Design the part that holds a small robot's gearmotor flat on its circuit board and keeps fingers out of the open gears. Take as datum the board's top, midway between two 2-56 screws 18.2 mm apart across the motor; they come from below into nuts 3.97 mm across flats. The gearbox is 10 mm high and 9 mm long, and its face is 4.4 mm outboard. Its two end plates are 0.75 mm thick and 11.85 to 12 mm wide, with corners rounded to 0.8 mm; just inside the rear one a gear reaches 5.43 mm from the centreline. A can 10 mm high, 12 mm wide and 14 mm long follows inboard. The board ends 4.5 mm outboard, and the tyre starts at 5.45 mm. The wheel, centred 8.7 mm outboard, lifts with up to 18 N, and the motor's torque reaches 42 mN m. 10,000 a year, indoors, from moulds without slides.

The wheel tries to tip the motor about the can's inner end, 18.6 mm inboard. Holding it down at the screws takes 18 x (8.7 + 18.6) / 18.6 = 26 N. The torque adds only 42 / 18.2 = 2.3 N at a screw.

An injection-moulded ABS hood does this as a spring. A 1 mm wide pad under its 1.2 mm roof touches the motor at 9.88 mm, so the ears first stand 0.12 mm off the board. The screws close that gap, and the roof presses with about 18 N, an estimate to be tested. The full 26 N springs it some 0.05 mm further.

The hood runs from 7 mm inboard to the board's edge and covers all the gears. It is 12.16 mm wide inside at the foot, to take the widest plates despite its draft. Ribs drop just inside both end plates with 0.1 mm play and stop the motor endwise. The rear pair stays 5.65 mm from the centreline, clear of the gear.

Hexagonal pockets in the ears keep the nuts from turning, so one screwdriver is enough.

The part in FreeCAD (millimetres):

```python
"""Motor bracket."""

import math

import FreeCAD as App
import Part
from FreeCAD import Vector

SIDES = (1, -1)  # left, right
DRAFT, ROOT_R = 0.5, 0.4  # of moulded walls, and their inside corners
MOTOR_H = 10
FACE_X = 36.4
GEARBOX_L = 9
PLATE_T = 0.75
BRACKET_X, BRACKET_SCREW_Y = 32, 9.1
HOOD_IN, HOOD_OUT, HOOD_H, ROOF_T = -7, 4.5, 11.4, 1.2
HOOD_ROOM, HOOD_WALL = 12.16, 1.03  # at the foot; for all its draft, the room takes gearbox plates of the full 12 at the top
HOOD_W = HOOD_ROOM + 2 * HOOD_WALL
CLAMP_GAP, CLAMP_PAD_W = 0.12, 1
EAR_D, EAR_T, EAR_BLEND, NUT_SEAT = 8.6, 2.2, 2, 1.2
RIB_W, RIB_PLAY, RIB_YS = 1, 0.1, (5.4, 5.65)  # ribs inside the gearbox's face and rear plates; the rear pair clears the first gear
UNC_2_56 = dict(d=2.18, pitch=0.454, length=6.35, head=4.2, high=1.6, flats=3.97, nut=1.6, hole=2.4)


def draw_in(height, draft):
    """How far a drafted wall leans in over its height."""
    return height * math.tan(math.radians(draft))


def drafted_block(foot, length, width, height, draft):
    """Block on the middle of its foot, length x width there, with all four walls drafted."""
    x, y, d = length / 2, width / 2, draw_in(height, draft)
    block = Part.makeWedge(-x, 0, -y, -y + d, -x + d, x, height, y, y - d, x - d)
    block.rotate(Vector(0, 0, 0), Vector(1, 0, 0), 90)
    block.translate(foot)
    return block


def round_top(block, top, radius):
    """Round the two top edges that run along x."""
    edges = [e for e in block.Edges if abs(e.CenterOfMass.z - top) < 0.01 and abs(e.CenterOfMass.y) > 1]
    return block.makeFillet(radius, edges)


def slot(z, r):
    """Outline of both ears, with its ends around the screws."""
    y = BRACKET_SCREW_Y
    return Part.Wire([
        Part.LineSegment(Vector(r, -y, z), Vector(r, y, z)).toShape(),
        Part.Arc(Vector(r, y, z), Vector(0, y + r, z), Vector(-r, y, z)).toShape(),
        Part.LineSegment(Vector(-r, y, z), Vector(-r, -y, z)).toShape(),
        Part.Arc(Vector(-r, -y, z), Vector(0, -y - r, z), Vector(r, -y, z)).toShape(),
    ])


def hexagon(y, z, flat_r):
    """Outline of a nut, with a corner on +x."""
    r = flat_r / math.cos(math.radians(30))
    angles = [math.radians(60 * i) for i in range(6)]
    points = [Vector(r * math.cos(a), y + r * math.sin(a), z) for a in angles]
    return Part.makePolygon(points + points[:1])


def motor_room():
    """Room under the hood for the 10 x 12 gearmotor; the roof touches it only with the pad along its middle."""
    length, middle, roof = HOOD_OUT - HOOD_IN + 2, (HOOD_IN + HOOD_OUT) / 2, HOOD_H - ROOF_T
    room = drafted_block(Vector(middle, 0, 0), length, HOOD_ROOM, roof, DRAFT)
    room = round_top(room, roof, ROOT_R)
    pad = drafted_block(Vector(middle, 0, MOTOR_H - CLAMP_GAP), length, CLAMP_PAD_W, ROOF_T, -45)
    return room.cut(pad)


length, middle = HOOD_OUT - HOOD_IN, (HOOD_OUT + HOOD_IN) / 2
reach, face = BRACKET_SCREW_Y + EAR_D / 2, FACE_X - BRACKET_X

ears = Part.makeBox(2 * EAR_D, 2 * reach + 2, EAR_T, Vector(-EAR_D, -reach - 1, 0))
core_w = HOOD_W - 0.2
ears = ears.fuse(Part.makeBox(2 * EAR_D, core_w, HOOD_H / 2, Vector(-EAR_D, -core_w / 2, 0))).removeSplitter()
corners = [
    e for e in ears.Edges
    if abs(e.CenterOfMass.x) < 0.01
    and abs(e.CenterOfMass.z - EAR_T) < 0.01
    and abs(e.CenterOfMass.y) < reach
]
ears = ears.makeFillet(EAR_BLEND, corners)
ears = ears.common(Part.makeLoft([slot(0, EAR_D / 2), slot(HOOD_H, EAR_D / 2 - draw_in(HOOD_H, 1))], True, True))
nut_r = UNC_2_56["flats"] / 2 + 0.04
for s in SIDES:
    y = s * BRACKET_SCREW_Y
    ears = ears.cut(Part.makeLoft([
        hexagon(y, NUT_SEAT, nut_r),
        hexagon(y, NUT_SEAT + HOOD_H, nut_r + draw_in(HOOD_H, DRAFT)),
    ], True, True))

bracket = drafted_block(Vector(middle, 0, 0), length, HOOD_W, HOOD_H, DRAFT)
bracket = round_top(bracket, HOOD_H, 0.8)
bracket = bracket.fuse(ears).removeSplitter()
bracket = bracket.cut(motor_room())

# ribs inside the face and rear plates hold the motor endwise
inset, root = PLATE_T + RIB_PLAY + RIB_W / 2, HOOD_W / 2 - 0.3
rib_h = HOOD_H - ROOF_T
slimmer = 2 * draw_in(rib_h, DRAFT)  # at the foot than at the roof
ribs = []
for x, tip in zip((face - inset, face - GEARBOX_L + inset), RIB_YS):
    for s in SIDES:
        foot = Vector(x, s * (tip + root) / 2, 0)
        ribs.append(drafted_block(foot, RIB_W - slimmer, root - tip - slimmer, rib_h, -DRAFT))
bracket = bracket.multiFuse(ribs).removeSplitter()

for s in SIDES:
    bracket = bracket.cut(Part.makeCylinder(UNC_2_56["hole"] / 2, NUT_SEAT, Vector(0, s * BRACKET_SCREW_Y, 0)))

result = bracket
Part.show(result)
```
